A robot arm hangs on a bracket outside a cart's tower. Inside stands a steel post, 60 x 100 mm with 5 mm walls, its 100 mm side facing the bracket. Design what connects the bracket to the post's head.

Datum: the centre of the bracket's back plate, which is 205 mm high and central on the post. The back plate has four 11 mm holes, 148 mm apart across and 150 mm up and down. On its upright centre line, 75 mm above and below the datum, it takes two 8 mm dowels. A 32 mm cable passage lies 74 mm to one side and 7.5 mm below. A 2 mm panel with matching openings lies between.

Bolts go in from outside only. Room inside is 136 mm towards the cable side and 103 mm upwards. The arm can apply 500 N m in any direction. Dry, indoors, 100 a year.

With access only from outside, the threads belong in this piece. It is a laser-cut S235 plate, 200 x 205 x 12 mm, welded to the post. The four M10 threads and two dowel holes are finished after welding, so that heat cannot shift them.

Tipping outwards pulls on the two upper bolts, 177 mm above the lower edge: 500 / 0.177 / 2 = 1.4 kN each. They lie 24 mm outside the post's edge and bend the plate with 1.4 x 24 = 34 N m. Over some 50 mm of width at 12 mm thick that is about 28 MPa. The same thickness gives the M10 threads 12 mm.

Twisting in the plate's plane can go through the dowels, 150 mm apart: 500 / 0.15 = 3.3 kN each. Their holes are reamed 0.02 mm under size to grip them.

The 32 mm cable hole clears the post by 8 mm and leaves 10 mm to the plate's edge.

The part in build123d (millimetres):

```python
"""Post pad. The origin is the centre of its outer face: level with the datum, but behind the 2 mm panel. x points out to the bracket, y to the cable side, z up."""

from build123d import *

DOWEL_GRIP = 0.02
TOP = 1010
BRACKET_Y = 150
BRACKET_H = 205
BRACKET_T = 10
BRACKET_Z = TOP - BRACKET_T - BRACKET_H / 2
BRACKET_BOLTS = (148, 150)
PAD_W = 200
PAD_T = 12
CABLE_HOLE = 32
CABLE_Y = 224
CABLE_Z = 890
DOWN = (Align.CENTER, Align.CENTER, Align.MAX)
CUT = Mode.SUBTRACT


def corners(size, z=0):
    return [Pos(sx * size[0] / 2, sy * size[1] / 2, z) for sx in (-1, 1) for sy in (-1, 1)]


def block(x, y, z, mode=Mode.ADD):
    """A box between limits; a single number is a width about the middle."""
    spans = [s if isinstance(s, tuple) else (-s / 2, s / 2) for s in (x, y, z)]
    with Locations(tuple(sum(s) / 2 for s in spans)):
        Box(*(abs(b - a) for a, b in spans), mode=mode)


def drilled(places, d, depth):
    """Holes down the -z of each place; at a thread's diameter, tapped through."""
    with Locations(*places):
        Cylinder(d / 2, depth, align=DOWN, mode=CUT)


def facing(way, x, y, z):
    """A place whose z points along +X, -X, +Y or -Y."""
    return Pos(x, y, z) * {"+X": Rot(0, 90, 0), "-X": Rot(0, -90, 0), "+Y": Rot(-90, 0, 0), "-Y": Rot(90, 0, 0)}[way]


BRACKET_HOLES = [facing("+X", 0, 0, 0) * place for place in corners(BRACKET_BOLTS[::-1])]
CABLE_WAY = facing("+X", 0, CABLE_Y - BRACKET_Y, CABLE_Z - BRACKET_Z)
BRACKET_DOWELS = [facing("+X", 0, 0, s * BRACKET_BOLTS[1] / 2) for s in (-1, 1)]


def bracket_holes(place, d, dowel, depth, dowels=2):
    drilled([place * hole for hole in BRACKET_DOWELS[:dowels]], dowel, depth)
    drilled([place * hole for hole in BRACKET_HOLES], d, depth)
    drilled([place * CABLE_WAY], CABLE_HOLE, depth)


with BuildPart() as pad:
    block((-PAD_T, 0), PAD_W, BRACKET_H)
    bracket_holes(Location(), 10, 8 - DOWEL_GRIP, PAD_T)

result = pad.part
```
